The blown plastic tank of a spray drone is filled through a wide neck, which is made separately and joined to the tank for good, without leaks. Heights are from the tank's opening.

- The tank, of HDPE, ends in a round stub 100 mm outside with a 3 mm wall.
- The screw cap has a 100 mm thread of 3 mm pitch, and its skirt reaches 18.4 mm below the neck's top.
- The cap's flat gasket covers 86 to 100.8 mm across.
- A strainer basket, 87.2 mm across, hangs in the neck by a rim 91.4 mm across and 1.5 mm thick. It must not lift the gasket.
- The neck's top is 28 mm up.
- Farm chemicals; opened many times a day.
- 30,000 a year.

Welding is the surest joint to an HDPE tank, so the neck is HDPE too, with the stub's own 100 mm outside diameter. A blown wall of 3 mm is too thin and uneven for a good thread; this neck has 6 mm, bored 88 mm.

At the top a step 92 mm across and 2.2 mm deep takes the strainer's rim. The rim then lies 0.7 mm below the face, so the gasket seals on the neck and not on the basket. Outside the step 4 mm of wall remains, of which the thread takes a little under 2 mm.

The cap's skirt stops 9.6 mm above the weld, so a weld bead doesn't foul it. The neck is turned from thick-walled pipe: bore and outside are nearly there already, and a lathe cuts a clean full thread. A mould could form this outside thread too, in two halves that part sideways, with no unscrewing. But a 6 mm wall cools slowly and sinks, and both the gasket and the weld want a true end. At 30,000 a year such a mould may still pay, so both ways should be priced before pipe is ordered.

The part in build123d (millimetres):

```python
"""Filler neck. A threaded neck, welded on"""

import functools
import math
from build123d import *

ADD = Mode.ADD
CUT = Mode.SUBTRACT
Z = Vector(0, 0, 1)
FILLER_D = 100
FILLER_TOP = 794
FILLER_WELD = 766
sin, cos, tan = (lambda a, f=f: f(math.radians(a)) for f in (math.sin, math.cos, math.tan))


def facing(p, z, x=None):
    """A place at p with its z axis along z."""
    return Plane(origin=p, z_dir=z, x_dir=x).location


SPACE = {"z": lambda u, v, h: Vector(u, v, h), "y": lambda u, v, h: Vector(u, h, v), "x": lambda u, v, h: Vector(h, u, v)}


def rect(u0, u1, v0, v1):
    return [(u0, v0), (u1, v0), (u1, v1), (u0, v1)]


def sketch(points, h=0, r=0, inset=0, axis="z"):
    """A face through points (u, v) or (u, v, radius), square to the axis at height h, its corners rounded by r and its edges moved in by inset."""
    p = [Vector(q[0], q[1]) for q in points]
    hand = math.copysign(1, sum(p[i - 1].cross(p[i]).Z for i in range(len(p))))
    corners = []
    for i, q in enumerate(points):
        a, b = (p[i] - p[i - 1]).normalized(), (p[(i + 1) % len(p)] - p[i]).normalized()
        tip = p[i] + Z.cross(a + b) * (hand * inset / (1 + a.dot(b)))
        bend, radius = hand * math.atan2(a.cross(b).Z, a.dot(b)), q[2] if len(q) > 2 else r
        if radius:
            radius = max(radius - math.copysign(1, bend) * inset, 0.3)
            reach = radius * math.tan(abs(bend) / 2)
            corner = [tip - a * reach, tip + (b - a).normalized() * (radius / math.cos(bend / 2) - radius), tip + b * reach]
        else:
            corner = [tip]
        corners.append([SPACE[axis](c.X, c.Y, h) for c in corner])
    edges = []
    for corner, following in zip(corners, corners[1:] + corners[:1]):
        if len(corner) == 3:
            edges.append(Edge.make_three_point_arc(*corner))
        edges.append(Edge.make_line(corner[-1], following[0]))
    return Face(Wire(edges))


def pattern(solid, at, mode):
    add([place * s for place in (at if isinstance(at, list) else [at]) for s in solid.solids()], mode=mode)


def turn(profile, centres=((0, 0),), axis="z", at=Pos(), mode=ADD):
    """A profile of (radius, height) revolved about the axis through each centre."""
    solid = revolve(sketch(profile, axis="y"), Axis.Z, mode=Mode.PRIVATE)
    places = [facing(SPACE[axis](u, v, 0), SPACE[axis](0, 0, 1), SPACE[axis](1, 0, 0)) for u, v in centres]
    pattern(solid, [a * p for a in (at if isinstance(at, list) else [at]) for p in places], mode)


def boss(d, h0, h1, centres=((0, 0),), draft=0, axis="z", back=None, at=Pos(), mode=ADD):
    """A round boss, d across at h0 and narrowing by the draft."""
    heights = [h0, h1] if back is None else [back, h0, h1]
    turn([(0, heights[0]), *((d / 2 - abs(h - h0) * tan(draft), h) for h in heights), (0, h1)], centres, axis, at, mode)


def ring(d, inner, h0, h1, **where):
    turn(rect(inner / 2, d / 2, h0, h1), **where)


bore = functools.partial(boss, mode=CUT)
FILLER_BORE, FILLER_H, STRAINER_SEAT = FILLER_D - 12, FILLER_TOP - FILLER_WELD, (FILLER_D - 8, 2.2)

with BuildPart() as neck:
    ring(FILLER_D, FILLER_BORE, 0, FILLER_H)
    bore(STRAINER_SEAT[0], FILLER_H, FILLER_H - STRAINER_SEAT[1])

result = neck.part
```
